Between the shoulder and the head of a serving robot a metal neck would show. This part hides it.

- The gap from the shoulder's flat top to the head's underside is 38 mm.
- Both surfaces carry a raised oval ring, 4 mm high, whose outside measures 165.2 x 149.2 mm. The rings are there to locate this part.
- The neck inside is 100 mm across at its flanges.
- It is put on from above, before the head, and should come off again without tools once the head is off.
- It carries nothing except a hand or a cloth. Spilt drink may run down it.
- Five a year.

The rings already locate the part at both ends and the head keeps it from lifting, so it needs no screws. What remains is a plain oval sleeve. At five a year I print it in nylon powder and paint it, since neither a mould nor a bending former would pay.

Inside, it measures 166 x 150 mm, which leaves 0.4 mm all round the rings. With a 3 mm wall the outside is 172 x 156 mm. The oval shape also stops it from turning.

The height is 37.6 mm, 0.4 less than the gap. That way the head rests on the neck and never on the collar, even with a coat of paint on both ends. The 4 mm rings stand inside the wall, so drink running down the outside meets a step before it can get in.

The model, in CadQuery:

```python
"""Neck collar."""

import cadquery as cq

WALL = 3  # sintered covers
SEAM = 0.4
BODY_TOP = 658
SHOULDER_GAP = 1.5
SHOULDER_ROWS = [(BODY_TOP + SHOULDER_GAP, 165, 122), (665, 163, 120), (671, 159, 116), (675, 154, 111), (677, 148, 105), (678, 141, 98)]
SHOULDER_Z = SHOULDER_ROWS[-1][0]
COLLAR_A = 86
COLLAR_B = 78
HEAD_ROWS = [(716, 110, 82), (718, 123, 93), (723, 136, 105), (731, 147, 114), (742, 154, 121), (754, 159, 126), (766, 160, 127),
             (778, 159, 126), (789, 155, 122), (797, 148, 115), (800, 139, 106)]
HEAD_LOW = HEAD_ROWS[0][0]

collar = (
    cq.Workplane("XY")
    .ellipse(COLLAR_A, COLLAR_B)
    .ellipse(COLLAR_A - WALL, COLLAR_B - WALL)
    .extrude(HEAD_LOW - SHOULDER_Z - SEAM)
)

result = collar
```
